Four a year are needed of the piece that closes a small humanoid's torso and ties its side walls together. From its underside in the centre plane (x left, y back, z up, mm) it meets walls with outer faces at x ±53.5 and M2.5 threads at y −24, 15, 39, z −8.5; shoulder drives, 24 wide, breaking through them at y −5; a neck drive below, 24 wide from y −24.8 to 20.3, threads at x ±15, y −4 and 18; chest screws (±30, −24.5); hoop-socket screws (±46.0, −26.5), (±45.4, −18.5), (±43.4, 10.4); a controller's M3 fixings, 67 by 27 apart, centred at z −47.5 on a face at y −34; 18 mm grommets (±28, 25), (−39, 44); and 7 mm buttons (26, 42), (41, 42). Bumper seats at y 62, from x ±28 outward, push forward with 375 N each, above a warm computer.

The piece needs faces in three directions and many holes, so it is one 1.52 mm sheet of 5052, laser cut and folded down at both sides and in front. Holes cut in the flat keep their places without a jig.

- The side flanges are 16 mm deep and lap over the walls, where screws reach the threads. A 24.4 mm notch in each lets the shoulder drive through.
- The front flange is 80 mm wide and hangs 69 mm down, far enough for the controller's lower fixings. A window of 48 by 45 mm lies between the fixings.
- The neck drive's case passes a window of 24.4 by 45.5 mm, so its tabs lie flat against the sheet.
- The rear edge runs on to y 62 and backs the bumper seats. Even if a seat covers only half of the edge's thickness, 375 N on 20 × 0.76 mm is 25 MPa.
- Five slots, 16 by 4 mm, let the computer's warm air out.

CAD program (CadQuery, mm):

```python
"""Top panel. A cap over the side panels; its long front flange carries the controller, and its rear edge backs the seats of the upper bumpers."""

import cadquery as cq

PANEL_T = 1.52  # 5052 sheet of panels and brackets
BEND_R = 2  # inside radius of every fold in metal
RELIEF = 1  # an edge beside a fold stays so far behind it
M25_CLEAR = 2.7
CLINCH_HOLE = 4.2  # M2.5 and M3 press nuts, and M3 press standoffs
SERVO_HEAD = 12.8
CORE_W, CORE_TAIL = 24, 32.3  # the gear case, which stands proud of the tabs
TAB_X, TAB_NEAR, TAB_FAR = 15, 8, 30  # M2.5 nuts in the side tabs
CORE_GAP = 0.2  # round the gear case, in every bracket
WINDOW_W = CORE_W + 2 * CORE_GAP
SIDE_HOLES = [(s * TAB_X, -y) for y in (TAB_NEAR, TAB_FAR) for s in (-1, 1)]
TORSO_IN = 52  # inside of the side panels
TORSO_OUT = TORSO_IN + PANEL_T
TOP_Z = 155.5  # underside of the top panel
TOP_FACE = TOP_Z + PANEL_T
BACK_Y = 58  # inside of the back panel
LAP = 16  # flanges of top and back, over the side panels
REAR_SCREWS = (39, 48)
TOP_NUT_Z = 147
TOP_NUTS = [(y, TOP_NUT_Z) for y in (-24, 15, REAR_SCREWS[0])]
BULKHEAD_Y, BULKHEAD_W, BULKHEAD_Z = -34, 80, 88  # the top panel's front flange
SHOULDER_Y = -5
NECK_Y = -12
CABLE_HOLES = [(28, 25), (-28, 25), (-39, 44)]
GROMMET_HOLE = 18
BUTTONS, BUTTON_HOLE = [(26, 42), (41, 42)], 7.2  # start and stop, out of the head's reach
ANGLE_Y = 62
CHEST_TOP_SCREWS = (30, -24.5)
HOOP_X = 45.5
HOOP_Y = -20
HOOP_SPLAY = 4
HOOP_ENDS = (-13.5, -10.5)  # of its lower and its upper leg
CUP_SCREWS = (4, 12)
HEEL_SCREW = 41
CONTROL_Z = 108
CONTROL_HOLES = [(x, y) for x in (-33.5, 33.5) for y in (-13.5, 13.5)]
THROUGH = 200


def hoop_place(s, z=0, along=0):
    """The frame of a hoop, splayed outward."""
    return (
        cq.Location((s * HOOP_X, HOOP_Y, z))
        * cq.Location((0, 0, 0), (0, 0, 1), s * HOOP_SPLAY)
        * cq.Location((0, along, 0))
    )


def hoop_holes(end):
    """Where the screws of both hoops' sockets stand: end 0 on the pelvis, end 1 on the top panel."""
    screws = (*CUP_SCREWS, HEEL_SCREW) if end else CUP_SCREWS
    return [hoop_place(s, along=HOOP_ENDS[end] + y).toTuple()[0][:2] for s in (1, -1) for y in screws]


PAN_SCREWS = [(x, NECK_Y - y) for x, y in SIDE_HOLES]
CHEST_NUTS = [(s * CHEST_TOP_SCREWS[0], CHEST_TOP_SCREWS[1]) for s in (1, -1)]

front, flat = BULKHEAD_Y + BEND_R + PANEL_T + RELIEF, TORSO_OUT - BEND_R - RELIEF
flange_end, w = BACK_Y + PANEL_T - LAP - 1, WINDOW_W / 2
corner = (True, False, False)

# top with its side flanges
length = flange_end - front
cap = (
    cq.Workplane(origin=(0, front, TOP_FACE - LAP))
    .box(2 * (TORSO_OUT + PANEL_T), length, LAP, centered=corner)
    .edges("|Y and >Z")
    .fillet(BEND_R + PANEL_T)
    .cut(
        cq.Workplane(origin=(0, front, TOP_FACE - LAP))
        .box(2 * TORSO_OUT, length, LAP - PANEL_T, centered=corner)
        .edges("|Y and >Z")
        .fillet(BEND_R)
    )
)

# flat sheet out to the rear edge
sheet = (
    cq.Workplane(origin=(0, 0, TOP_Z))
    .box(2 * flat, ANGLE_Y, PANEL_T, centered=corner)
    .edges("|Z and >Y")
    .fillet(2)
)

# front flange
bulkhead = (
    cq.Workplane(origin=(0, BULKHEAD_Y, BULKHEAD_Z))
    .box(BULKHEAD_W, -BULKHEAD_Y, TOP_FACE - BULKHEAD_Z, centered=corner)
    .edges("|X and >Z and <Y")
    .fillet(BEND_R + PANEL_T)
    .cut(
        cq.Workplane(origin=(0, BULKHEAD_Y + PANEL_T, BULKHEAD_Z))
        .box(BULKHEAD_W, -BULKHEAD_Y - PANEL_T, TOP_Z - BULKHEAD_Z, centered=corner)
        .edges("|X and >Z and <Y")
        .fillet(BEND_R)
    )
)

panel = cap.union(sheet).union(bulkhead)

# notches for the shoulder servos
panel = panel.cut(
    cq.Workplane(origin=(0, 0, TOP_FACE))
    .pushPoints([(s * (flat + THROUGH) / 2, SHOULDER_Y) for s in (1, -1)])
    .rect(THROUGH - flat, 2 * w)
    .extrude(-LAP)
)

# neck servo's window
panel = panel.cut(
    cq.Workplane(origin=(0, NECK_Y + (CORE_TAIL - SERVO_HEAD) / 2, TOP_Z))
    .rect(2 * w, CORE_TAIL + SERVO_HEAD + 2 * CORE_GAP)
    .extrude(PANEL_T)
    .edges("|Z")
    .fillet(2)
)

for points, d in (
    (PAN_SCREWS + hoop_holes(1), M25_CLEAR),
    (CHEST_NUTS, CLINCH_HOLE),
    (CABLE_HOLES, GROMMET_HOLE),
    (BUTTONS, BUTTON_HOLE),
):
    panel = panel.cut(
        cq.Workplane(origin=(0, 0, TOP_Z)).pushPoints(points).circle(d / 2).extrude(PANEL_T)
    )

# vents over the computer
panel = panel.cut(
    cq.Workplane(origin=(-4, 46, TOP_Z)).rarray(9, 1, 5, 1).slot2D(16, 4, 90).extrude(PANEL_T)
)

# screws through the side flanges
panel = panel.cut(
    cq.Workplane("YZ").pushPoints(TOP_NUTS).circle(M25_CLEAR / 2).extrude(THROUGH, both=True)
)

# controller's nuts and window
panel = panel.cut(
    cq.Workplane("XZ", origin=(0, BULKHEAD_Y, CONTROL_Z))
    .pushPoints(CONTROL_HOLES)
    .circle(CLINCH_HOLE / 2)
    .extrude(-PANEL_T)
)
panel = panel.cut(
    cq.Workplane("XZ", origin=(0, BULKHEAD_Y, CONTROL_Z + 9.5))
    .rect(48, 45)
    .extrude(-PANEL_T)
    .edges("|Y")
    .fillet(4)
)

result = panel
```
